At the top of a submersible motor, the shaft's upper bearing needs a seat between the motor case and its cover.

Datum: the joint between case and cover, on the shaft's axis.
- Case and cover each have a 296 mm bore, 14 mm deep below the joint and 14.1 mm above it. Water must not pass the joint.
- Bearing 6307: 80 mm outside, from 21 mm below the joint up to it. It must slide as the shaft warms, under a disc spring 79.5 mm across and 2.3 mm high when free, and its outer ring must not creep.
- The rotor's air gap is 0.5 mm, at 1,450 rpm.
- On top: a socket frame with M5 screws at (34, -30) and (34, 60), two M6 earth terminals at (80, 20) and (102, 20), and a 24 mm cable grommet at (-10, 112).
- The cover's own screws let it sit on the case at one angle only. The cord's plug comes down through the cover into the socket on the frame, at (34, 15), so the bracket must not turn under the cover. For a 6 x 16 mm spring pin the cover has a 6.3 mm hole in the floor of its bore, 138 mm from the axis and 20° from +X toward +Y. 60 a year.

The bracket is a disc that plugs both bores at once, so it also centres the cover on the case. At 295.9 mm it leaves 0.05 mm all round, a tenth of the air gap.

- **Rim:** 28 mm high, half in each bore, with an O-ring groove 7 mm above and below the joint. Each ring seals one side.
- **Bearing seat:** an 80 mm bore that ends 1.6 mm above the bearing. The spring is squeezed from 2.3 mm into that room and presses the outer ring down, while the bearing stays free to slide. An O-ring in the bore stops creep.
- **Web:** 10 mm thick between hub and rim, hollowed from below. Its flat top takes the socket frame, earth terminals and grommet.
- **Pin hole:** one 6 mm hole on top, in line with the cover's, holds half of the spring pin. The pin keeps the bracket at the cover's angle, and so the socket under the plug.

Sand-cast A356 conducts the earth current and is light. Rim and bearing seat are turned; only the web's underside stays as cast.

CAD program (FreeCAD, mm):

```python
"""Bearing bracket. Centres the top cover on the case and is shut in between them; its pin keeps the socket under the cord's plug."""

import math
import FreeCAD as App
import Part
from FreeCAD import Vector

DOWN = Vector(0, 0, -1)
PITCH = {5: 0.8, 6: 1}
RING_GROOVE, RING_DEPTH = 4, 2.5  # for O-rings of 3 mm cord
PIN_D, PIN_L = 6, 16  # ISO 8752 spring pins clock the pump's housings


def polar(r, angle, z=0):
    return (r * math.cos(math.radians(angle)), r * math.sin(math.radians(angle)), z)


def half_section(points):
    """The (radius, z) section of a round piece; a third number rounds that corner."""
    corners = [Vector(p[0], 0, p[1]) for p in points]
    edges, starts, ends = [], [], []
    for i, p in enumerate(points):
        corner = corners[i]
        if len(p) == 2:
            starts.append(corner)
            ends.append(corner)
            continue
        radius = p[2]
        back = (corners[i - 1] - corner).normalize()
        ahead = (corners[(i + 1) % len(corners)] - corner).normalize()
        half = back.getAngle(ahead) / 2
        inward = (back + ahead).normalize()
        starts.append(corner + back * (radius / math.tan(half)))
        ends.append(corner + ahead * (radius / math.tan(half)))
    for i, p in enumerate(points):
        if len(p) == 3:
            corner = corners[i]
            back = (starts[i] - corner).normalize()
            ahead = (ends[i] - corner).normalize()
            half = back.getAngle(ahead) / 2
            inward = (back + ahead).normalize()
            middle = corner + inward * (p[2] / math.sin(half) - p[2])
            edges.append(Part.Arc(starts[i], middle, ends[i]).toShape())
        edges.append(Part.LineSegment(ends[i], starts[(i + 1) % len(points)]).toShape())
    return Part.Face(Part.Wire(edges))


def revolved(section):
    return section.revolve(Vector(0, 0, 0), Vector(0, 0, 1), 360)


def groove(r, z, width=RING_GROOVE, depth=RING_DEPTH):
    """The section of a groove about z in a spigot of radius r."""
    return half_section([(r - depth, z - width / 2), (r + 1, z - width / 2), (r + 1, z + width / 2), (r - depth, z + width / 2)])


def drilled(places, along, d, depth, **more):
    return [dict(at=Vector(*p), along=along, d=d, depth=depth, **more) for p in places]


def tapped(places, along, size, length):
    """Tapped holes, with the tap drill three pitches deeper."""
    core = round(size - PITCH[size] + 0.01, 1)
    return drilled(places, along, core, round(length + 3 * PITCH[size] + 0.3 * core, 1), tap=size, tap_depth=length)


def pin_hole(at, along):
    """The hole that a spring pin is driven half into."""
    return drilled([at], along, PIN_D, PIN_L / 2 + 1.8)


def drill(piece, holes):
    """Cuts these holes into the piece."""
    cutters = []
    for hole in holes:
        r, depth = hole["d"] / 2, hole["depth"]
        point = r * math.tan(math.radians(31))
        mouth = [(r, -1)]
        if "tap" in hole:
            mouth = [(hole["tap"] / 2, -1), (hole["tap"] / 2, hole["tap_depth"]), (r, hole["tap_depth"])]
        cutter = revolved(half_section([(0, -1), *mouth, (r, depth - point), (0, depth)]))
        cutter.Placement = App.Placement(hole["at"], App.Rotation(Vector(0, 0, 1), hole["along"]))
        cutters.append(cutter)
    return piece.cut(cutters)


BRACKET_R = 148
BRACKET_HALF = 14
COVER_PIN = polar(138, 20)[:2]
CONE_XY = (34, 15)
UPPER_BEARING = (35, 80, 21)
BRACKET_SIDE = [(BRACKET_R - 0.75, -BRACKET_HALF), (BRACKET_R - 0.05, 1.5 - BRACKET_HALF), (BRACKET_R - 0.05, BRACKET_HALF - 1.5), (BRACKET_R - 0.75, BRACKET_HALF)]
BRACKET_BOSS, PRELOAD_ROOM = -UPPER_BEARING[2] - 1, 1.6
BRACKET_BORE = [(41, BRACKET_BOSS), (40, BRACKET_BOSS + 1), (40, PRELOAD_ROOM), (25, PRELOAD_ROOM), (25, BRACKET_HALF)]  # the bearing floats under its spring
BRACKET_WEB = [(52, BRACKET_BOSS), (54, 4, 6), (BRACKET_R - 13, 4, 6), (BRACKET_R - 12, -BRACKET_HALF)]
BRACKET_RINGS_Z, BEARING_RING_Z = (-7, 7), -10  # an O-ring round the bearing keeps it from creeping
GROMMET_XY, GROMMET_D, EARTH_XY = (-10, 112), 24, [(80, 20), (102, 20)]
BRIDGE_HALF = 32
BRIDGE_FOOT = 22
BRIDGE_SCREWS = [(0, k * (BRIDGE_HALF + BRIDGE_FOOT - 9)) for k in (-1, 1)]
BRACKET_HOLES = (drilled([(*GROMMET_XY, BRACKET_HALF)], DOWN, GROMMET_D, 20) + tapped([(x, y, BRACKET_HALF) for x, y in EARTH_XY], DOWN, 6, 13)
                 + tapped([(CONE_XY[0] + x, CONE_XY[1] + y, BRACKET_HALF) for x, y in BRIDGE_SCREWS], DOWN, 5, 9) + pin_hole((*COVER_PIN, BRACKET_HALF), DOWN))

piece = revolved(half_section(BRACKET_SIDE + BRACKET_BORE[::-1] + BRACKET_WEB))
for z in BRACKET_RINGS_Z:
    piece = piece.cut(revolved(groove(BRACKET_R, z)))
piece = piece.cut(Part.makeCylinder(UPPER_BEARING[1] / 2 + RING_DEPTH, RING_GROOVE, Vector(0, 0, BEARING_RING_Z - RING_GROOVE / 2)))
piece = drill(piece, BRACKET_HOLES)

result = piece.removeSplitter()
Part.show(result)
```
